Design the guide in which a 4.95 mm stainless pin turns through 163° and slides 1 mm, carrying the swinging lid of a small vacuum chamber. Taking the downward-facing shoulder in the aluminium body as zero, a 7 mm bore runs from there up to 4.4, with an 8.4 mm pocket below and an 8 mm pocket above; the pin's head comes down to 8.1, and a hub on the pin must be stopped at −5.9 when the lid has risen. Coil springs surround the guide, with bores of 6.7 mm above and 6.6 mm below; a finger closes the lid 22 mm from the axis, a hand may load it with 40 N at 49 mm, vacuum grease is allowed, and 100 a year are wanted.

A load far off the axis makes a short guide jam, so this one uses nearly all the height there is: from −5.9 to 7.7, or 13.6 mm. Pressed 22 mm out, the pin binds only above a friction of 13.6/(2 × 22) = 0.31, against about 0.12 when greased.

Phosphor bronze runs well against stainless steel and contains almost no zinc to evaporate in vacuum. The bush is turned and bored in one chucking, so the 5 mm bore is true to the outside and gives the pin 0.05 mm of play. Pressing the bush into the body closes the middle of the bore by about 0.01 mm, which leaves 0.04 mm there.

The middle, 7.02 mm across, is pressed into the body from below until an 8 mm flange, 0.5 thick, meets the shoulder. Both ends are 6.2 mm across and serve as arbors for the two springs, with 0.4 and 0.5 mm to spare on diameter. The lower end face is the stop for the hub.

The part in build123d (millimetres):

```python
"""Pivot bush."""

from build123d import *

BREAK = 0.2
HEEL_Z = 1.5
FACE_Z = 21
FLOAT = 1  # the lid's lift until the hub meets the bush, twice what the O-ring stands proud
PIN_BORE = 5
PIN_Z = HEEL_Z + 0.2  # with the lid shut, pin and hub stay clear of the bench that boss and heel stand on
HUB_L = 4.5
BUSH_SEAT, BUSH_GRIP, ARBOR_D, FLANGE_D, FLANGE_T, BUSH_Z = 7, 0.02, 6.2, 8, 0.5, 13.1  # BUSH_Z: where its flange seats
BUSH_FOOT, BUSH_TOP = PIN_Z + HUB_L + FLOAT, FACE_Z - 0.2
LIFT_POCKET_Z = FACE_Z - 3.5
UP, DOWN = (Align.CENTER, Align.CENTER, Align.MIN), (Align.CENTER, Align.CENTER, Align.MAX)


def ends(piece):
    """The lowest and the highest edges."""
    levels = piece.edges().group_by(Axis.Z)
    return levels[0] + levels[-1]


with BuildPart() as bush:
    Cylinder((BUSH_SEAT + BUSH_GRIP) / 2, LIFT_POCKET_Z - BUSH_Z, align=UP)
    chamfer(bush.edges().sort_by(Axis.Z)[-1], BREAK)
    Cylinder(FLANGE_D / 2, FLANGE_T, align=DOWN)
    with Locations((0, 0, BUSH_FOOT - BUSH_Z)):
        Cylinder(ARBOR_D / 2, BUSH_TOP - BUSH_FOOT, align=UP)
    chamfer(ends(bush), BREAK)
    Hole(PIN_BORE / 2)

result = bush.part
```
